Background: a gripper's air cylinder opens toward the robot it is bolted to. This cover shuts it and stops the piston. Heights in mm from the robot face, upward into the cylinder.

- Must stay inside the robot face, above height 0; the piston's stop face is at 10.
- Cylinder entry: a taper for a seal, from 92 across at a seat at 5 to a 91 bore at 6.2. An air slot cuts into that bore from 9.5 to 12.
- Six M5 threads in that seat on a 102 circle, at 60°, 120°, 195°, 240°, 300° and 345°.
- Keep clear of dowels 6 across at radius 56 (0°, 180°), M10 holes at radius 53 (30°, 150°, 270°), air ports 8 across at x ±10, y 50.3, switch slots 8 wide at radius 53 (16°, 44°) and notches for leads, 11.5 wide, whose round inner ends are centred at radius 57 (257°, 283°).
- The piston's screw head, 13 across, comes down to 3.5.
- Load: 8 bar of air, or 4,890 N from the piston on a ring of 76 to 82.
- Airtight, removable for service.
- 400 a year.

Only 10 mm lies between robot face and stop face, so the cover is a solid 9.8 plate, sunk by 0.2. That gap lets it bend slightly without touching the robot.

A full flange would run into dowels, ports and mounting holes. Six ears, 18 wide and reaching a radius of 58.5, pass between them. Air at 8 bar on the 91 bore pushes with 5,200 N, or 870 N on each countersunk M5 screw.

The spigot is 90.85 across and carries a 2 mm O-ring in a groove with an 87.9 floor, squeezed by 23%. It seals on the bore, so the flange needs no gasket that would move the stop face. A hollow, 15 across and 7 deep, clears the piston's screw head by 0.5 and leaves 2.8 below it.

A plain cover would have nothing to pull it out by for service: it is sunk, the gap round it is only 0.2, and the O-ring holds it. So two M4 threads in its outer face take screws to pull by, at radius 30 on opposite sides, 5 deep in holes drilled 6.5 deep. These stay blind, with 2.7 left above the drill's point.

The spigot is turned on a sawn blank of 6061-T6, the ears are milled, and the whole is hard anodised.

The model, in CadQuery:

```python
"""Base cover. Shuts the cylinder, just inside the robot face. z = 0 is the cover's outer face, at height 0.2; z runs up into the cylinder"""

import math
import cadquery as cq

LEAD_IN = 0.5
ENTRY_D = 91  # the cylinder's bore where the spigot enters
SEAL_LEAD = 0.5
COVER_Z = 0.2
COVER_SEAT_Z = 5
COVER_TOP_Z = 10
COVER_RECESS_D = ENTRY_D + 2 * SEAL_LEAD
COVER_GAP = 0.2
SPIGOT_PLAY = 0.15  # 0.09 after coating
EAR_ANGLES = (60, 120, 195, 240, 300, 345)  # clear of dowels and ports
EAR_PCD, EAR_W, EAR_TIP, EAR_R = 102, 18, 58.5, 5.5
EAR_HOLE_D = 5.5
EAR_SINK_D = 11.5
COVER_GROOVE_D, COVER_GROOVE_W, COVER_GROOVE_Z = 87.9, 2.7, 7.6
HEAD_ROOM_D, HEAD_ROOM_DEPTH = 15, 7  # takes the piston screw's head
M4 = (4, 0.7, 3.3)  # major diameter, pitch, tap drill
POINT_ANGLE = 140
PULL_ANGLES, PULL_R, PULL_THREAD, PULL_DRILL = (0, 180), 30, 5, 6.5  # blind threads to pull the cover out by


def polar(radius, angle, z=0):
    return (radius * math.cos(math.radians(angle)), radius * math.sin(math.radians(angle)), z)


def cover_flange(height):
    """The cover's flange with its ears."""
    # The disc's seam is turned to lie under an ear
    flange = (
        cq.Workplane("XY")
        .circle(COVER_RECESS_D / 2 - COVER_GAP)
        .extrude(height)
        .rotate((0, 0, 0), (0, 0, 1), EAR_ANGLES[0])
    )
    ear = (
        cq.Workplane("XY")
        .box(2 * EAR_W, EAR_W, height, centered=(True, True, False))
        .edges("|Z")
        .fillet(EAR_R)
        .translate((EAR_TIP - EAR_W, 0, 0))
    )
    for angle in EAR_ANGLES:
        flange = flange.union(ear.rotate((0, 0, 0), (0, 0, 1), angle))
    # Only the corners where the ears meet the disc
    return (
        flange.edges("|Z")
        .filter(lambda e: math.hypot(e.Center().x, e.Center().y) < COVER_RECESS_D / 2)
        .fillet(EAR_R)
    )


spigot, top = (ENTRY_D - SPIGOT_PLAY) / 2, COVER_TOP_Z - COVER_Z
cover = (
    cq.Workplane("XY")
    .circle(spigot)
    .extrude(top)
    .edges(">Z")
    .chamfer(LEAD_IN)
    .union(cover_flange(COVER_SEAT_Z - COVER_Z))
)

groove = (
    cq.Workplane("XY", origin=(0, 0, COVER_GROOVE_Z - COVER_Z - COVER_GROOVE_W / 2))
    .circle(ENTRY_D / 2)
    .circle(COVER_GROOVE_D / 2)
    .extrude(COVER_GROOVE_W)
)
cover = (
    cover.cut(groove)
    .faces(">Z")
    .workplane(origin=(0, 0, top))
    .hole(HEAD_ROOM_D, HEAD_ROOM_DEPTH)
)

# Seen from below, the angles run the other way
cover = (
    cover.faces("<Z")
    .workplane(origin=(0, 0, 0))
    .pushPoints([polar(EAR_PCD / 2, -a) for a in EAR_ANGLES])
    .cskHole(EAR_HOLE_D, EAR_SINK_D, 90, depth=top)
)

# Pull threads
major, _, core = M4
pull = (
    cq.Workplane("XZ")
    .polyline([
        (0, 0),
        ((major + LEAD_IN) / 2, 0),
        (major / 2, LEAD_IN / 2),
        (major / 2, PULL_THREAD),
        (core / 2, PULL_THREAD),
        (core / 2, PULL_DRILL),
        (0, PULL_DRILL + core / 2 / math.tan(math.radians(POINT_ANGLE / 2))),
    ])
    .close()
    .revolve(360, (0, 0), (0, 1))
)
for angle in PULL_ANGLES:
    cover = cover.cut(pull.translate(polar(PULL_R, angle)))

result = cover
```
